A lamp sits at the outer end of a drone's arm tube, in the face of a motor pod. We need the piece that holds it and closes the tube.

Datum is the crossing of the tube's axis and the pod's upright axis. The pod is a hollow 85 mm cylinder with a 3 mm wall, open above and below until its motors are fitted. It has two M3 threads facing outward, 27 mm above and below the tube's axis. The tube is 40 x 1.5 mm and ends 42 mm out. It has holes above and below, 26 mm out, for 2.2 mm tapping screws. The piece must also keep the pod from turning on the tube if the adhesive fails. It holds a round lamp board, 30 x 1.6 mm, with its plug behind, and a lens of 32 x 42 x 2 mm. Rain and soot. 400 a year.

One piece has to hold a lamp, close a tube and lock two parts together, so I mould it in black PA6-GF30.

The front is 46 x 62 mm and stands 47 mm out, 5 mm past the tube. Its back follows the pod's 85 mm curve, and two M3 screws pull it on. From it a plug reaches into the tube's 37 mm bore. It tapers from 36.5 mm by 0.6° for the mould and to find its way in. Tapping screws from above and below bite into 1.7 mm holes in the plug, so pod and tube are pinned together through it.

The lamp's seats are steps that open outward. The lens lies flush in a 2 mm recess; behind it a 30.3 mm bore takes the board, which rests on a ledge where the bore narrows to 27 mm. The steps only locate them: board and lens are glued in with toughened epoxy, the lens all round to keep the rain out. The board's plug and lead use that bore, between the tips of the two tapping screws. Only the cross holes are drilled afterwards.

The part in CadQuery (millimetres):

```python
"""Lamp bezel."""

import math
import cadquery as cq

CLEAR = {3: 3.4, 4: 4.5, 5: 5.5, 6: 6.6}  # ISO 273 medium clearance holes
PILOT = {2.2: 1.7, 2.9: 2.3, 3.5: 2.8}  # pilot holes of thread-forming screws
DRAFT, CORE_DRAFT = 2, 0.6  # of moulded faces that show, and of ribs, pins and bores
WALL = 2.8
TUBE_D = 40
TUBE_WALL = 1.5
POD_D = 85
TUBE_END = 42  # past the pod's axis
BEZEL = (46, 62)
BEZEL_X = 47
BEZEL_SCREW_Z = 27
PLUG_X = 20
PLUG_BORE = 27
PLUG_SCREW_X = 26
LENS, LENS_T = (32, 42), 2
LAMP_BOARD_D, LAMP_BOARD_X = 30, 36


def drafted(length, width, radius, start, end, angle=CORE_DRAFT):
    """The outline at `start`, drawn to `end` and narrowing by the angle."""
    by = abs(end - start) * math.tan(math.radians(angle))
    near = cq.Sketch().rect(length, width).vertices().fillet(radius)
    far = cq.Sketch().rect(length - 2 * by, width - 2 * by).vertices().fillet(radius - by)
    return (
        cq.Workplane("YZ", origin=(start, 0, 0))
        .placeSketch(near, far.moved(cq.Location((0, 0, end - start))))
        .loft(ruled=True)
    )


def pin(start, end, d, angle=CORE_DRAFT):
    """A cone of diameter d at `start`, narrowing toward `end` by the angle."""
    far = d - 2 * abs(end - start) * math.tan(math.radians(angle))
    cone = cq.Solid.makeCone(
        d / 2, far / 2, abs(end - start), cq.Vector(start, 0, 0), cq.Vector(end - start, 0, 0)
    )
    return cq.Workplane(obj=cone)


def pod_cover(face):
    """Closes the tube's end, and keys the housing to the tube by a plug in it."""
    back, plug = TUBE_END + 0.3, TUBE_D - 2 * TUBE_WALL - 0.5
    length, width = BEZEL
    pod = cq.Workplane("XY").circle(POD_D / 2).extrude(50, both=True)
    cavity = drafted(length - 2 * WALL, width - 2 * WALL, 6 - WALL, back, face - 16, -DRAFT)
    screws = (
        cq.Workplane("YZ", origin=(30, 0, 0))
        .pushPoints([(0, BEZEL_SCREW_Z), (0, -BEZEL_SCREW_Z)])
        .circle(CLEAR[3] / 2)
        .extrude(face - 30)
    )
    return (
        drafted(length, width, 6, face, face - 15, -DRAFT)
        .cut(pod)
        .cut(cavity)
        .union(pin(TUBE_END + 1, PLUG_X, plug).faces("<X").edges().chamfer(0.8))
        .cut(screws)
    )


plug_core = pin(LAMP_BOARD_X, PLUG_X - 1, PLUG_BORE, -CORE_DRAFT)
lamp_seat = pin(LAMP_BOARD_X, BEZEL_X, LAMP_BOARD_D + 0.3, -1)
lens_seat = drafted(LENS[0] + 0.4, LENS[1] + 0.4, 3, BEZEL_X - LENS_T, BEZEL_X + 1, -DRAFT)
plug_screw = (
    cq.Workplane("XY", origin=(PLUG_SCREW_X, 0, 0))
    .circle(PILOT[2.2] / 2)
    .extrude(20, both=True)
)

result = (
    pod_cover(BEZEL_X)
    .cut(plug_core)
    .cut(lamp_seat)
    .cut(lens_seat)
    .cut(plug_screw)
)
```
